A diver's camera rig needs at least 1.7 kg of lift placed high, in the gap between its round scooter hull and the console above. The hull is 190 mm in diameter; measured forward from the front face of the rear clamp ring, the next ring begins at 223 mm, and the clear width is 198 mm. Heights count from the hull's axis: the tilting console comes down to 125 mm at 221 mm forward and to 143 mm at 110 mm forward, and no lower behind that; the piece stays on the hull for good, in sea water down to 50 m, and three are needed a year.

Lift at 50 m calls for rigid closed-cell foam, which doesn't collapse as soft foam would. I mill it from a sawn block: first the seat for the hull, then the back.

The seat has a radius of 95.05 mm, so it lies close on the hull and can be bonded over its whole area. The block is 201 mm long and 192 mm wide, and leaves 2 mm to the front ring. Its underside stops 35 mm above the hull's axis, where the side lips are still about 7.6 mm thick.

The top follows the console: 140 mm high toward the back, falling to 121 mm at the front, which leaves about 4 mm under the console at its lowest tilt. The upper edges are rounded at 40 mm.

That makes about 2.16 litres. With foam of 0.13 kg per litre, the lift is 2.16 × (1.025 − 0.13) = 1.9 kg.

The model, in OpenSCAD:

```openscad
// Saddle float.
// Fills the room between the hull and the console.
// x runs forward, and the rear ring's front face is at x = 15; z runs up, and the hull's axis is at z = 10.

$fn = 256;

HULL_FLOAT = [[35, 45], [236, 45], [236, 131], [120, 150], [60, 150], [35, 125]];  // its side, x and z
HULL_FLOAT_W = 192;
HULL_FLOAT_R = 40;
SCOOTER_AT = [-20, 10];
HULL_D = 190;
FRONT_BRIDGE_X = 248;

module rounded_rectangle(w, h, r) {
    offset(r = r)
        square([w - 2 * r, h - 2 * r], center = true);
}

module saddle_float() {
    top = max([for (p = HULL_FLOAT) p[1]]);
    intersection() {
        rotate([90, 0, 0])
            linear_extrude(height = HULL_FLOAT_W, center = true)
                polygon(HULL_FLOAT);
        rotate([90, 0, 90])
            linear_extrude(height = FRONT_BRIDGE_X)
                difference() {
                    rounded_rectangle(HULL_FLOAT_W, 2 * top, HULL_FLOAT_R);
                    translate([0, SCOOTER_AT[1]])
                        circle(r = HULL_D / 2 + 0.05);
                }
    }
}

saddle_float();
```
